The instrument box of a sewage sampler needs a cover that keeps damp and gas out to IP65. Taking the centre of the box's rim as datum, the rim measures 300 x 280 mm around 3.5 mm walls, with M4 inserts at x 0 and ±141, y 0 and ±131, except at the centre. The rim's outer corners have a 9 mm radius. The room's wall bends round each screw at a radius of 7.5 mm and meets the outer walls in 2 mm corners. Inside the screws runs a tongue 1.5 mm wide and 2 mm high, set 0.75 mm outward from the room's wall; a bought sponge cord, 2.2 mm thick, seals on it. The pump reaches 24 mm above the rim, and nothing may stand more than 55 mm above it. The screws are M4 x 12 with 7 mm heads. A label of about 200 x 175 mm goes on the front. Yearly need: 200.

ABS matches the box and moulds in a plain two-part tool. At 35 mm high with a 3.5 mm top, the lid clears the pump by 7.5 mm.

The seal sets the side wall. The tongue needs a groove 2 mm wide, with 0.25 mm of play each side. A 4 mm wall leaves a 1 mm lip on either side of it. The groove is 3.5 mm deep, so the tongue squeezes the cord from 2.2 to 1.5 mm. It passes inside every screw, so the screw holes need no seals.

Eight wells, 10 mm wide at the top, sink the screw heads to floors 5 mm thick. An M4 x 12 screw then reaches 7 mm into the box, through the insert. The cavity forms the wells, and their slight taper releases them. A recess of 202 x 178 mm, 0.5 mm deep, protects the label's edges.

The model, in build123d:

```python
"""Lid."""

from functools import cache
from build123d import *

BOX_L, BOX_W, BOX_H, BOX_R = 300, 280, 105, 9
WALL = 3.5
DRAFT = 1
SCREW_IN, COLUMN_R, ROOM_R = 9, 7.5, 2  # lid screws from the edge; their columns; the room's corners
TONGUE_IN = 0.75
TONGUE_W = 1.5
LID_H, LID_WALL, GROOVE_PLAY, GROOVE_H = 35, 4, 0.25, 3.5
WELL_D, WELL_FLOOR = 10, 5
LABEL_L, LABEL_W, LABEL_DEEP = 202, 178, 0.5
UP = (Align.CENTER, Align.CENTER, Align.MIN)
FLIP = Rot(180, 0, 0)


def lid_screws(inset=SCREW_IN):
    return [(i * (BOX_L / 2 - inset), j * (BOX_W / 2 - inset)) for i in (-1, 0, 1) for j in (-1, 0, 1) if i or j]


def room_outline(grown=0):
    """The inside of a box at its rim, round the eight screw columns."""
    reach, wide = SCREW_IN + COLUMN_R - grown, 2 * (COLUMN_R - grown)
    with BuildSketch() as outline:
        Rectangle(BOX_L - 2 * (WALL - grown), BOX_W - 2 * (WALL - grown))
        for x, y in lid_screws(0):
            with Locations((x, y)):
                size = (2 * reach if x else wide, 2 * reach if y else wide)
                if x and y:
                    RectangleRounded(*size, wide / 2, mode=Mode.SUBTRACT)
                else:
                    SlotOverall(max(size), wide, rotation=0 if x else 90, mode=Mode.SUBTRACT)
        edge_x, edge_y = BOX_L / 2 - WALL + grown - 0.01, BOX_W / 2 - WALL + grown - 0.01
        fillet([v for v in outline.vertices() if abs(v.X) > edge_x or abs(v.Y) > edge_y], ROOM_R + grown)
    return outline.sketch


def room(grown, depth):
    """The drafted hollow under a rim at the box's height."""
    with BuildPart() as hollow:
        with BuildSketch(Plane.XY.offset(BOX_H).reverse()):
            add(room_outline(grown))
        extrude(amount=depth, taper=DRAFT)
    return hollow.part


def seal_band(inner, outer):
    """A strip along the rim, inside the lid screws."""
    with BuildSketch() as band:
        add(room_outline(outer))
        add(room_outline(inner), mode=Mode.SUBTRACT)
    return band.sketch


@cache
def lid_outside():
    with BuildPart() as lid:
        with BuildSketch():
            RectangleRounded(BOX_L, BOX_W, BOX_R)
        extrude(amount=LID_H, taper=DRAFT)
        fillet(lid.faces().sort_by(Axis.Z)[-1].edges(), 1.5)
        with BuildSketch(Plane.XY.offset(LID_H)):
            RectangleRounded(LABEL_L, LABEL_W, 2)
        extrude(amount=-LABEL_DEEP, mode=Mode.SUBTRACT)
        with Locations(*[(x, y, WELL_FLOOR) for x, y in lid_screws()]):
            Cone(WELL_D / 2 - 0.3, WELL_D / 2, LID_H - WELL_FLOOR, align=UP, mode=Mode.SUBTRACT)
    return lid.part


with BuildPart() as lid:
    add(lid_outside())
    add(Pos(0, 0, BOX_H) * FLIP * room(WALL - LID_WALL, LID_H - WALL), mode=Mode.SUBTRACT)
    with BuildSketch():
        add(seal_band(TONGUE_IN - GROOVE_PLAY, TONGUE_IN + TONGUE_W + GROOVE_PLAY))
    extrude(amount=GROOVE_H, mode=Mode.SUBTRACT)
    with Locations(*lid_screws()):
        Hole(2.25, WELL_FLOOR + 1)

result = lid.part
```
